Eight half-circle ribs carry the LEDs of a globe display that spins at 180 rpm on a drone. Please design the rib.

Its inner face follows a 380 mm radius whose centre lies 22 mm from the spin axis, towards the rib. At each pole it lies on the outside of an 18 mm wide plastic tongue. The tongue has two pilot holes for 2.9 mm tapping screws, 7.5 and 18.5 mm along the curve from the top of the circle. A flexible LED tape, 16 mm wide, 1,152 mm long and 22 g, sticks to the outer face, so nothing may stand proud under it.

At the equator everything feels about 143 m/s² outward. A fixed cage stands roughly 28 mm outside the tape, and the rib should use only a small part of that gap. It must be light, since it flies. That makes 80 a year.

The rib's own mass is most of its load, so what counts is stiffness per gram. A flat tube, 18 x 2 mm with 0.4 mm walls, has about 9.2 mm⁴ in the direction in which it bulges. A solid strip of that size has 12 mm⁴ but weighs 2.4 times as much, and with the tape on it would bulge about half as much again. The tube weighs about 48 g.

It is 6061 aluminium, rolled to 380 mm inside radius. Thin flat walls would cave in, so an oiled acetal strip, 16 x 1 mm, fills the bore during rolling. It is drawn out before the holes are drilled in a jig.

Each screw passes a 5.8 mm hole in the outer wall and clamps only the inner wall, through a 3.2 mm hole. The head therefore doesn't crush the tube. The ends stop 2 mm short of the top of the circle. The edges are rounded to 0.8 mm, and the rib is anodised black.

CAD program (FreeCAD, mm):

```python
"""Arc rib."""

import math
import FreeCAD as App
import Part
from FreeCAD import Vector

TAPPING_CLEAR = 3.2
ARC_R = 380
ARC_W = 18
RIB_T, RIB_WALL, RIB_EDGE_R = 2, 0.4, 0.8
RIB_END, RIB_HOLES, RIB_HEAD_D = 2, (7.5, 18.5), 5.8  # along the rib, from the top of its circle; the screws' heads pass its outer wall


def out_of_globe(latitude):
    """The direction out of the globe at a place on an arc."""
    a = math.radians(latitude)
    return Vector(math.cos(a), 0, math.sin(a))


def from_pole(distance):
    return 90 - math.degrees(distance / ARC_R)


def rounded_rectangle(length, width, radius):
    """A face in XY, centred in the rib's thickness."""
    x, y = length / 2 - radius, width / 2 - radius
    middle = ARC_R + RIB_T / 2
    corners = [(x, y), (-x, y), (-x, -y), (x, -y)]
    arcs = [
        Part.makeCircle(radius, Vector(middle + cx, cy, 0), Vector(0, 0, 1), 90 * i, 90 * (i + 1))
        for i, (cx, cy) in enumerate(corners)
    ]
    edges = []
    for i, arc in enumerate(arcs):
        following = arcs[(i + 1) % 4]
        edges += [arc, Part.makeLine(arc.Vertexes[-1].Point, following.Vertexes[0].Point)]
    return Part.Face(Part.Wire(edges))


RIB_SCREWS = [side * from_pole(s) for side in (1, -1) for s in RIB_HOLES]

half = from_pole(RIB_END)
outer = rounded_rectangle(RIB_T, ARC_W, RIB_EDGE_R)
inner = rounded_rectangle(RIB_T - 2 * RIB_WALL, ARC_W - 2 * RIB_WALL, RIB_EDGE_R - RIB_WALL)
profile = outer.cut(inner).Faces[0]
profile.rotate(Vector(0, 0, 0), Vector(0, 1, 0), half)
rib = profile.revolve(Vector(0, 0, 0), Vector(0, -1, 0), 2 * half)

for latitude in RIB_SCREWS:
    out = out_of_globe(latitude)
    middle = ARC_R + RIB_T / 2
    rib = rib.cut(Part.makeCylinder(TAPPING_CLEAR / 2, 2 * RIB_T, out * (middle - RIB_T), out))
    rib = rib.cut(Part.makeCylinder(RIB_HEAD_D / 2, RIB_T, out * middle, out))

result = rib
Part.show(result)
```
